A hand-towed machine is pulled and steered by a tiller that hinges at its lower end. This part joins the tiller's tube to the hinge. Heights are from the hinge axis, with the tiller upright.

- Tube: 50 mm wide, 30 mm deep, wall 2.5 mm, corner radius 5 mm, steel. It starts 30 mm above the axis, centred on it.
- Hinge: an M12 bolt clamps a 50 mm long sleeve between the two sides of this part. A 20 mm steel tongue with bushes turns on the sleeve.
- The tiller swings forward 90°. The tongue must then pass out at the back, below the tube.
- When upright, a stop on the tongue, 20 to 48 mm up, bears on the part's back.
- A gas strut, 15 mm thick, runs between the part's sides, in front of the hinge, from the tongue to the tube. Its upper screw sits 180 mm up and 38 mm in front of the tube's middle. The screw's 13 mm head reaches 27.7 mm sideways from the middle.
- Side force at the grip: 300 N, 814 mm up.
- Outdoors. 20 a year.

One folded channel can do the whole job: its back and sides wrap the tube, and its sides run on down as the hinge's cheeks. In 4 mm S235 it is 50 mm wide inside, which fits both the tube and the 50 mm sleeve. The 4 mm inside bend radius is smaller than the tube's 5 mm corner, so the tube lies flat against it.

The side force gives 300 N × 0.814 m = 244 N·m. The cheeks' centres are 54 mm apart, so each takes 4.5 kN from the bolt, or 4500 / (12 × 4) = 94 MPa of bearing pressure.

The back is cut away below 28 mm, so the tongue can swing out there. From 28 mm up it remains and meets the upright stop. The channel grips the tube up to 185 mm. Its sides taper from 65 mm deep to 27 mm at the top, which keeps them clear of the head of the strut's upper screw. The stiffness still ends in a step there. Just above it the tube alone takes 300 N × (0.814 − 0.185) m = 189 N·m; with a section modulus of about 4500 mm³ that is 42 MPa, which it bears easily.

It is laser cut and folded. The 12.2 mm holes are drilled through both cheeks after welding, so the bolt runs true.

CAD program (FreeCAD, mm):

```python
"""Tiller socket."""

import FreeCAD as App
import Part
from FreeCAD import Vector

STEM_W = 50
STEM_D = 30
STEM_FROM = 30
SOCKET_T = 4
SOCKET_TOP = 185
TILLER_BOLT = 12
LEAD = 0.5  # chamfer at the mouth of each bore that takes a pin, bush or shaft
SIDES = (-1, 1)


def block(x, y, z):
    return Part.makeBox(x[1] - x[0], y[1] - y[0], z[1] - z[0], Vector(x[0], y[0], z[0]))


def rounded(shape, radius, points):
    """The shape with a fillet on each edge that has its middle at one of the points."""
    edges = [e for e in shape.Edges if any(e.CenterOfMass.distanceToPoint(p) < 1e-4 for p in points)]
    return shape.makeFillet(radius, edges)


x, back = STEM_W / 2 + SOCKET_T, -STEM_D / 2 - SOCKET_T
middle = (SOCKET_TOP - 22) / 2

# folded sheet, with an inside radius of one thickness
outside = block((-x, x), (back, 46), (-22, SOCKET_TOP))
outside = rounded(outside, 2 * SOCKET_T, [Vector(s * x, back, middle) for s in SIDES])
inside = block((-STEM_W / 2, STEM_W / 2), (-STEM_D / 2, 47), (-22, SOCKET_TOP))
inside = rounded(inside, SOCKET_T, [Vector(s * STEM_W / 2, -STEM_D / 2, middle) for s in SIDES])
socket = outside.cut(inside)

# open the back below the stem
socket = socket.cut(block((-x, x), (back, -STEM_D / 2 + SOCKET_T), (-22, STEM_FROM - 2)))

# slope the front edges of the sides
slope = [(46, 10), (20, SOCKET_TOP - 12), (8, SOCKET_TOP), (8, SOCKET_TOP + 1), (47, SOCKET_TOP + 1), (47, 10), (46, 10)]
profile = Part.Face(Part.makePolygon([Vector(-x, y, z) for y, z in slope]))
socket = socket.cut(profile.extrude(Vector(2 * x, 0, 0)))

# cheeks around the tiller bolt
cheeks = []
for s in SIDES:
    centre = s * (x - SOCKET_T / 2)
    cheek = block((centre - SOCKET_T / 2, centre + SOCKET_T / 2), (back - 2, 0), (-22, 21))
    cheek = rounded(cheek, 3, [Vector(centre, back - 2, 21)])
    cheek = rounded(cheek, 10, [Vector(centre, back - 2, -22)])
    cheeks.append(cheek)
socket = socket.multiFuse(cheeks).removeSplitter()

# tiller bolt hole, led in from both faces
d = TILLER_BOLT + 0.2
socket = socket.cut(Part.makeCylinder(d / 2, 2 * x + 2, Vector(-x - 1, 0, 0), Vector(1, 0, 0)))
for s in SIDES:
    socket = socket.cut(Part.makeCone(d / 2 + LEAD, d / 2, LEAD, Vector(s * x, 0, 0), Vector(-s, 0, 0)))

result = socket
Part.show(result)
```
